Hands must be kept away from the lower tool disc of a turret press, and this wall closes the side toward the sheet table. Measure from the machine's centre line and the top of the bed plate. A table tube, 50 mm square, crosses the machine with its underside at 219 mm height, and the wall is to hang on the face that looks at the disc. At 290 mm to each side a removable sheet panel takes over and runs back at 31° to the centre line. Pipes and cables up to 16 mm thick lie on the bed, a thin one on top of two others. They reach 18.5 mm height and must pass beneath. Sheet metal travels above 290 mm. The disc's rim comes within 110 mm of the tube's face, and its underside is at 115 mm height. There is no load but a push by hand. Forty are needed a year.

A push by hand and 40 pieces a year point to folded sheet: 2 mm DC01, laser-cut and bent, with no tooling.

The flat is 580 mm long and 243 mm high. Its lower edge stands 19 mm above the bed, which clears the highest of the lines by 0.5 mm. From that gap to the disc's lower edge is about 146 mm, and ISO 13857 asks for 120 mm behind a slot of up to 20 mm. The edge can therefore hardly go higher, yet 0.5 mm is less than the weld can be held to, and the cut edge could chafe the thin cable. That cable must be moved down on to the bed beside the others, which leaves 3 mm above the thickest line. The upper edge ends at 262 mm, under the sheet, and overlaps the tube by 43 mm for the weld.

Each end has a flange 25 mm long, bent by 59° so that it lies in line with its panel. The flange stiffens the edge and has two M4 threads, 120 mm apart. The panels can then come off for work on the turret while the wall stays. Threads in 2 mm sheet are short, but they hold only a cover.

CAD program (build123d, mm):

```python
"""Guard wall.

x runs along the machine's centre line, with the disc toward -x, and y across it. z is measured from the floor: the top of the bed plate is at z = 675.
"""

import math
from collections import namedtuple
from build123d import *

UP = (0, 0, 1)
RIGHT = (1, 0, 0)
FAR = (0, 1, 0)
SHEET = 2  # thickness
BED_Z = 675
CENTRE_TUBE = 50
POST_X = (-150, 1925)
HOOD_Y = 525
SLOT_Z = (937, 1000)
SKIRT_END_X = -520
FENCE_Z, FENCE_FLANGE = (BED_Z + 19, SLOT_Z[0]), 25  # the lines on the bed pass under the lower turret's guard
FENCE_START, FENCE_CORNER = (SKIRT_END_X, FENCE_FLANGE + SHEET - HOOD_Y), (POST_X[0] - CENTRE_TUBE / 2, -290)
Bolts = namedtuple("Bolts", "kind d length places")
BUTTON = "ISO7380"
PITCH = {4: 0.7, 5: 0.8, 6: 1, 8: 1.25, 10: 1.5, 12: 1.75, 16: 2, 20: 2.5, 24: 3, 30: 3.5}


def aim(point, way, across=None):
    """The place at point whose z axis runs along way."""
    return Location(Plane(origin=point, z_dir=way, x_dir=across))


def bolts(kind, d, length, way, points):
    return Bolts(kind, d, length, [aim(p, way) for p in points])


def carried(b, *mounts):
    """The same screws on each of mounts."""
    return b._replace(places=[m * p for m in mounts for p in b.places])


def row(count, pitch, middle=0):
    return [middle + pitch * (k - (count - 1) / 2) for k in range(count)]


HERE = Location()
FLIP = Rot(180, 0, 0)
FENCES, FENCE_RUN = [Pos(0, 0, sum(FENCE_Z) / 2) * turn for turn in (HERE, FLIP)], (Vector(FENCE_CORNER) - Vector(FENCE_START)).normalized()


def on_fence(back):
    """The place on the lower turret's guard that lies so far back from its corner."""
    return tuple(Vector(FENCE_CORNER) - FENCE_RUN * back)[:2]


NOSE_BOLTS, FENCE_BOLTS = (bolts(BUTTON, 4, 6, way, [(*q, z) for z in row(2, 120)])
                           for way, q in ((RIGHT, (SKIRT_END_X + SHEET, FENCE_START[1] - 14)), ((FENCE_RUN.Y, -FENCE_RUN.X, 0), tuple(Vector(on_fence(15)) + FENCE_RUN.cross(Vector(UP)) * SHEET)[:2])))
ADD = Mode.ADD
CUT = Mode.SUBTRACT
HUNG = (Align.CENTER, Align.CENTER, Align.MAX)
WAYS = {"X": RIGHT, "Y": FAR, "Z": UP}


def section_plane(axis, at):
    """Sections along X are drawn in (y, z), along Y in (x, z), along Z in (x, y)."""
    return {"X": Plane.YZ.offset(at), "Y": Plane.XZ.offset(-at), "Z": Plane.XY.offset(at)}[axis]


def outline(points, plane=Plane.XY):
    """A polygon; a third number rounds that corner, or chamfers it if it is negative."""
    with BuildSketch(plane) as s:
        Polygon(*[q[:2] for q in points], align=None)
        for u, v, r in (q for q in points if len(q) == 3 and q[2]):
            (fillet if r > 0 else chamfer)(s.vertices().sort_by_distance((u, v, 0))[0], abs(r))
    return s.sketch


def prism(points, axis, span, mode=ADD):
    extrude(outline(points, section_plane(axis, min(span))), abs(span[1] - span[0]), dir=WAYS[axis], mode=mode)


def inner_face(line, t):
    """The line t to the right of line, as it runs."""
    runs = [(Vector(*b) - Vector(*a)).normalized() for a, b in zip(line, line[1:])]
    normals = [Vector(r.Y, -r.X) for r in runs]
    mitres = [(a + b) / (1 + a.dot(b)) for a, b in zip(normals[:1] + normals, normals + normals[-1:])]
    return [(u + t * m.X, v + t * m.Y) for (u, v), m in zip(line, mitres)], [0, *(a.cross(b).Z for a, b in zip(runs, runs[1:])), 0]


def folded(line, axis, span, t=SHEET, mode=ADD):
    """Sheet that lies to the right of line, bent to an inside radius of one thickness (1.5 from 6 mm)."""
    (back, turns), r = inner_face(line, t), t * (1.5 if t >= 6 else 1)
    face = [(*q, turn and r + t * (turn < 0)) for q, turn in zip(line, turns)]
    back = [(*q, turn and r + t * (turn > 0)) for q, turn in zip(back, turns)]
    prism(face + back[::-1], axis, span, mode)


def tap(*groups, over=None):
    """Tapped holes, three pitches deeper than their screws reach."""
    for b in groups:
        with Locations(*b.places):
            Cylinder(b.d / 2, b.length + (math.ceil(3.1 * PITCH[b.d]) if over is None else over), align=HUNG, mode=CUT)


near = [FENCE_CORNER, on_fence(FENCE_FLANGE)]
with BuildPart() as p:
    folded([(x, -y) for x, y in near[::-1]] + near, "Z", FENCE_Z)
    tap(carried(FENCE_BOLTS, *FENCES))

result = p.part
```
